Each rubber track of our harvester has a beam of two upright plates, 60 mm apart. Design the plate.

Coordinates are mm rearward of the machine's datum and above the ground. Two 80 × 80 cross tubes (corner radius 8) pass through at (-470, 275) and (500, 275). Roller housings of 68 mm diameter pass through at height 140, at -595, -310, -45, 175 and 380, and at (275, 300). All are fixed in for good.

The idler's 25 mm axle sits at (717, 222). It must slide rearward to tension the track, and come out that way.

The track's inner face runs on a 90 mm radius round the housings and 145 mm round the idler. Its lugs stand 32 mm inward, in the plate's lane. The front sprocket's centre is at (-790, 290); the track's inner face runs on a 90 mm radius round it too, and its teeth reach back to -678.

Worst load on this one plate: 5.2 kN upward at any one ground roller. Mud everywhere. 120 plates a year.

One flat profile can hold the rollers and the idler in line, so I laser-cut it from 8 mm S235. The housing holes have 0.1 mm clearance all round: the plate itself is the welding jig. For the tubes that would be too tight: 80 mm square tube is sold to ±1%, so it may measure 80.8 mm, and it won't enter an 80.2 mm hole. Their holes are therefore 81 mm wide, with 6 mm corners, because the tube's own 8 mm varies too. The smallest tube, 79.2 mm, then has 1.8 mm of play: clamp each plate up against the tubes' undersides before tacking, and the weld bridges the gap above.

The lower edge lies at 95 mm, 13 mm above the passing lugs on the flat run and still about 5 mm near the rear cross tube, where the track climbs to the idler. Between the cross tubes the plate is 100 mm deep, and it rises only round the tubes and the top roller.

The worst roller is the one at -45, near mid-span: 5.2 kN × 425 × 545 / 970 = 1.24 kN m. Even with its hole counted as empty, the stress is about 180 MPa, and the welded housing lowers it.

The idler's slot is 25.5 mm high and open at the rear end, so the axle slides to tension the track and the whole idler comes out backward. The nose stops at -650, 28 mm short of the sprocket's teeth. Its lower corner has a 50 mm radius to keep out of the lugs' way: between the sprocket and the first roller their tips pass 90 - 32 = 58 mm from the line through the two centres. Rounded at 20 mm, the corner would reach 61 mm, and they would strike it by about 3 mm. At 50 mm it reaches 49 mm and clears them by about 9 mm.

CAD program (FreeCAD, mm):

```python
"""Track beam plate."""

import math
import FreeCAD as App
import Part
from FreeCAD import Vector

HEAVY_TUBE = (80, 80, 4)
B6205 = (25, 52, 15)
WELD_GAP = 0.1  # round a tube that is welded into a cut hole
TIE_GAP = 0.5  # round a cross tube, which may measure 80.8
TRACK_T = 24
TREAD_H = 26
ROLLER_R, ROLLER_Y, TOP_ROLLER = 90, (-595, -310, -45, 175, 380), (275, 300)
ROLLER_Z = TREAD_H + TRACK_T + ROLLER_R
ROLLERS = [*[(y, ROLLER_Z) for y in ROLLER_Y], TOP_ROLLER]
IDLER = (717, 222)
BEAM_T = 8
BEAM_LOW = 95
BEAM_HIGH = 195
BEAM_NOSE = -650
HOUSING_D = 68
TIE_Y = (-470, 500)
TIE_Z = 275


def outline(*corners):
    """A face through the corners (u, v); the third number is that corner's radius."""
    points = [Vector(u, v, 0) for u, v, radius in corners]
    arcs = []
    for i, (u, v, radius) in enumerate(corners):
        p = points[i]
        back = (points[i - 1] - p).normalize()
        ahead = (points[(i + 1) % len(points)] - p).normalize()
        half = back.getAngle(ahead) / 2
        reach = radius / math.tan(half)
        middle = p + (back + ahead).normalize() * (radius / math.sin(half) - radius)
        arcs.append((p + back * reach, middle, p + ahead * reach))
    edges = []
    for i, (start, middle, end) in enumerate(arcs):
        edges.append(Part.Arc(start, middle, end).toShape())
        edges.append(Part.LineSegment(end, arcs[(i + 1) % len(arcs)][0]).toShape())
    return Part.Face(Part.Wire(edges))


def make_track_beam_plate():
    front, rear, top = TIE_Y[0], TIE_Y[1], TIE_Z + 58
    up = Vector(0, 0, BEAM_T)
    plate = outline((BEAM_NOSE, BEAM_LOW, 50),  # the track's lugs pass close to this corner
                    (rear, BEAM_LOW, 100), (IDLER[0] + 60, IDLER[1] - 45, 8), (IDLER[0] + 60, IDLER[1] + 45, 8), (rear + 60, top, 30), (TOP_ROLLER[0] + 60, top, 60),
                    (TOP_ROLLER[0], TOP_ROLLER[1] + 56, 40), (TOP_ROLLER[0] - 70, top - 15, 40), (TOP_ROLLER[0] - 110, BEAM_HIGH, 30), (front + 100, BEAM_HIGH, 30), (front + 62, top, 15), (front - 62, top, 15),
                    (front - 100, BEAM_HIGH, 30), (BEAM_NOSE, BEAM_HIGH, 20)).extrude(up)

    holes = [Part.makeCylinder(HOUSING_D / 2 + WELD_GAP, BEAM_T, Vector(y, z, 0)) for y, z in ROLLERS]

    w, h = HEAVY_TUBE[0] / 2 + TIE_GAP, HEAVY_TUBE[1] / 2 + TIE_GAP
    r = 1.5 * HEAVY_TUBE[2]  # corners sharper than the tube's
    for y in TIE_Y:
        holes.append(outline((y - w, TIE_Z - h, r), (y + w, TIE_Z - h, r),
                             (y + w, TIE_Z + h, r), (y - w, TIE_Z + h, r)).extrude(up))

    # the idler slides here to tension the track
    r = (B6205[0] + 0.5) / 2
    x0, x1 = IDLER[0] - 30, IDLER[0] + 90
    upper, lower = Vector(x0, IDLER[1] + r, 0), Vector(x0, IDLER[1] - r, 0)
    round_end = Part.Arc(upper, Vector(x0 - r, IDLER[1], 0), lower).toShape()
    sides = Part.makePolygon([lower, Vector(x1, IDLER[1] - r, 0), Vector(x1, IDLER[1] + r, 0), upper])
    holes.append(Part.Face(Part.Wire([round_end, *sides.Edges])).extrude(up))

    return plate.cut(holes)


result = make_track_beam_plate()
Part.show(result)
```
